- Holds a 50 g cooling fan in a narrow steel case, and closes the gap between the fan and the left wall against returning air.
- Datum: x case mid-width, y case front, z underside; mm.
- Fan: 40 × 40 × 28, centre x −2, z 20, outlet face y 38.2, bore 38. Flanges 5.5 deep at both ends, narrower between. M3 × 32 screws come from its far side through the holes at x −18, z 4 and 36.
- Left wall: inner face x −24.45; countersunk M3 screws at y 51.5, z 8 and 32 reach 2.2 inside it.
- Floor at z 0.8, cover at z 39.2; both have a window in which the fan stands, from z 0 to z 40. The wall has a 0.8 radius at its foot and a ledge at its top, out to x −22.25.
- Air up to 65 °C.
- 50,000 a year.

An L does both jobs. One leg lies on the wall; the other crosses the gap and lies on the fan's outlet face, as far as x −14. A 38 mm cut follows the bore, so the bracket covers none of the air's way.

Galvanised steel of 0.8 mm is stiff enough for a 50 g fan, and a progressive die makes the piece complete with its threads. These are collars drawn 1 mm out of the sheet, for 1.8 mm of M3. The two on the wall stand between the fan's flanges, where they have more room than the 2.45 mm beside the flanges.

The front leg runs from z 1 to z 39, 0.2 mm short of floor and cover. Next to the wall the sheet is cut back to z 2 and z 36.4, which clears the bend and the ledge.

The model, in OpenSCAD:

```openscad
// Fan bracket.

$fn = 96;

W = 50.5;
H = 40;
L = 305;
T = 0.8;  // sheet
R = 0.8;  // inside bend radius
BEND = T + R;
RELIEF = BEND + T / 2;  // a cut beside a flange reaches so far from the corner
INNER = W / 2 - T;  // inside of the side walls
TOP = H - T;  // underside of the cover
PLAY = 0.2;
LEDGE_W = 3;
EAR_W = 8;
M3 = 3;
COLLAR_H = 1;
FAN_X = -2;
FAN_Y = 38.2;
FAN_PITCH = 32;
FAN_BORE = 38;
BRACKET_SCREWS = [for (dz = [-12, 12]) [51.5, H / 2 + dz]];
FAN_SCREWS = [for (dz = [-FAN_PITCH / 2, FAN_PITCH / 2]) [FAN_X - FAN_PITCH / 2, H / 2 + dz]];
eps = 0.01;

tip = FAN_SCREWS[0][0] + EAR_W / 2;
foot = T + PLAY;
head = TOP - PLAY;
end = BRACKET_SCREWS[0][0] + EAR_W / 2;

function arc(centre, r, from, to, steps = 24) =
    [for (i = [0:steps]) let (a = from + (to - from) * i / steps) centre + r * [cos(a), sin(a)]];

// A block between pairs of limits.
module span(x, y, z) {
    translate([x[0], y[0], z[0]])
        cube([x[1] - x[0], y[1] - y[0], z[1] - z[0]]);
}

// Seats on the side wall, z pointing inwards.
module side() {
    translate([-INNER, 0, 0]) rotate([90, 0, 90]) children();
}

// Seats on the back of the fan flange, z pointing to the fan.
module back() {
    translate([0, FAN_Y, 0]) rotate([90, 0, 0]) children();
}

// Drawn and tapped M3 for 3.6 pitches, from the plane through the sheet.
module drawn(points) {
    for (p = points)
        translate(p) cylinder(d = M3 + T, h = T + COLLAR_H);
}

module tapped(points) {
    for (p = points)
        translate([p[0], p[1], -eps]) cylinder(d = M3, h = T + COLLAR_H + 2 * eps);
}

module sheet() {
    bend_centre = [BEND - INNER, FAN_Y + R];
    translate([0, 0, foot])
        linear_extrude(head - foot)
            polygon(concat(
                [[-INNER, end]],
                arc(bend_centre, BEND, 180, 270),
                [[tip, FAN_Y - T], [tip, FAN_Y]],
                arc(bend_centre, R, 270, 180),
                [[T - INNER, end]]
            ));
}

module bracket() {
    difference() {
        union() {
            difference() {
                sheet();
                // clear of the base's bends and ledge
                for (z = [[foot - eps, RELIEF], [TOP - RELIEF - T, head + eps]])
                    span([-INNER - eps, LEDGE_W - W / 2 + PLAY], [0, L], z);
                back()
                    translate([FAN_X, H / 2, -eps])
                        cylinder(d = FAN_BORE, h = 2 * T + eps, $fn = 192);
            }
            side() drawn(BRACKET_SCREWS);
            back() drawn(FAN_SCREWS);
        }
        side() tapped(BRACKET_SCREWS);
        back() tapped(FAN_SCREWS);
    }
}

bracket();
```
